Please design the shaft that joins a gearmotor to a wheel on a small floor robot. The datum is the gearmotor's front face, with distances outward along the axis.

- Gearmotor: a boss 12 mm across ends at 6 mm. Its 6 mm D shaft, 5.5 over the flat, ends at 21 mm; the flat is the last 12 mm.
- Bearing 608 (8 x 22 x 7): its inner ring lies from 29 to 36 mm.
- Wheel hub: starts at 36 mm with a wider, round mouth; from 38.4 to 51 mm its bore is 8.08 mm with two flats 6.08 apart. The seat for its centre screw is at 54 mm.

The wheel's middle is at 34 mm and carries 55 N. Torque is 0.5 N m, 1.2 at peak, in both directions. The wheel must come off from outside, and the shaft must let go of the motor for repair. It lives near the floor, among hair and damp. We need 20,000 a year.

Damp and a close sliding fit in the bearing's inner ring, which turns with the axle, call for stainless bar, and 303 turns freely. The piece is 43.5 mm long, from 7 mm to 50.5 mm, so it clears the gearbox's boss by 1 mm.

The inner 22 mm are 12 mm thick. That leaves 3 mm of wall round a 6 mm socket, 14 mm deep, in which the motor's shaft bottoms; this sets the axle's place. An M3 set screw 9 mm from the end bears on the shaft's flat. The shoulder at 29 mm stops the bearing, with a 0.2 mm fillet that stays inside the ring's chamfer.

The rest is 8 mm thick and sees under 16 x 1200 / (π x 6³ x 0.8) = 35 MPa at its flats. Two milled flats, 6 mm apart over the last 12.5 mm, drive the hub. An M4 thread in the end, 10 mm deep, takes the centre screw, which clamps hub and bearing ring against the shoulder.

CAD program (build123d, mm):

```python
"""Axle. Built along z, outward from its inner end, which lies 7 mm outside the gearmotor's front face.

BEARING_Y, AXLE_Y, AXLE_END and GRUB_Y count from the robot's middle, where that face lies at 94 mm.
"""

import math
from build123d import *

BEARING_Y = 123
BEARING_BORE = 4
AXLE_Y, AXLE_END, AXLE_COLLAR, AXLE_FLAT, AXLE_FLAT_L = 101, 144.5, 6, 3, 12.5
SOCKET_D, SOCKET_DEEP, GRUB_Y, GRUB_D = 6, 14, 110, 3  # the gearmotor's shaft bottoms in the socket
AXLE_THREAD, AXLE_TAP, AXLE_CORE, AXLE_DRILL = 4, 10, 3.3, 13  # M4


def tan(degrees):
    return math.tan(math.radians(degrees))


def peg(r, start, end, draft=0.0):
    """A round bar from start to end, of radius r at the start, that narrows by the draft."""
    way = Vector(end) - Vector(start)
    plane = Plane(origin=start, z_dir=way)
    return Solid.make_cone(r, r - way.length * tan(draft), way.length, plane) if draft else Solid.make_cylinder(r, way.length, plane)


def brick(x0, x1, y0, y1, z0, z1):
    return Solid.make_box(abs(x1 - x0), abs(y1 - y0), abs(z1 - z0), Plane(origin=(min(x0, x1), min(y0, y1), min(z0, z1))))


def both(*shapes):
    """The shapes and their mirror images on the other side of the XZ plane, here of the axle."""
    return [*shapes, *(s.mirror(Plane.XZ) for s in shapes)]


AXLE_L, COLLAR_L, GRUB_Z = AXLE_END - AXLE_Y, BEARING_Y - AXLE_Y, GRUB_Y - AXLE_Y
AXLE_CHAMFER, AXLE_FILLET, DRILL_POINT = 0.5, 0.2, 140


def drill_tip(d):
    return d / 2 / tan(DRILL_POINT / 2)


# Joins the gearmotor's shaft to the rim, and runs in the bearing
socket_r, core_r, thread_r = SOCKET_D / 2, AXLE_CORE / 2, AXLE_THREAD / 2
with BuildPart() as axle:
    Cylinder(AXLE_COLLAR, COLLAR_L, align=(Align.CENTER, Align.CENTER, Align.MIN))
    Cylinder(BEARING_BORE, AXLE_L, align=(Align.CENTER, Align.CENTER, Align.MIN))
    circles = axle.edges().filter_by(GeomType.CIRCLE).group_by(Axis.Z)
    chamfer(circles[0] + circles[-1], AXLE_CHAMFER)
    fillet(axle.edges().filter_by(GeomType.CIRCLE).filter_by_position(Axis.Z, COLLAR_L - 1, COLLAR_L + 1).sort_by(SortBy.RADIUS)[0], AXLE_FILLET)
    add(both(brick(-5, 5, AXLE_FLAT, 5, AXLE_L - AXLE_FLAT_L, AXLE_L)), mode=Mode.SUBTRACT)
    with BuildSketch(Plane.XZ):
        Polygon((0, 0), (socket_r + AXLE_CHAMFER, 0), (socket_r, AXLE_CHAMFER), (socket_r, SOCKET_DEEP), (0, SOCKET_DEEP), align=None)  # the gearmotor's 6 mm shaft
        Polygon((0, AXLE_L), (0, AXLE_L - AXLE_DRILL - drill_tip(AXLE_CORE)), (core_r, AXLE_L - AXLE_DRILL), (core_r, AXLE_L - AXLE_TAP), (thread_r, AXLE_L - AXLE_TAP), (thread_r, AXLE_L), align=None)
    revolve(axis=Axis.Z, mode=Mode.SUBTRACT)
    add(peg(GRUB_D / 2, (0, 0, GRUB_Z), (0, AXLE_COLLAR, GRUB_Z)), mode=Mode.SUBTRACT)  # M3

result = axle.part
```
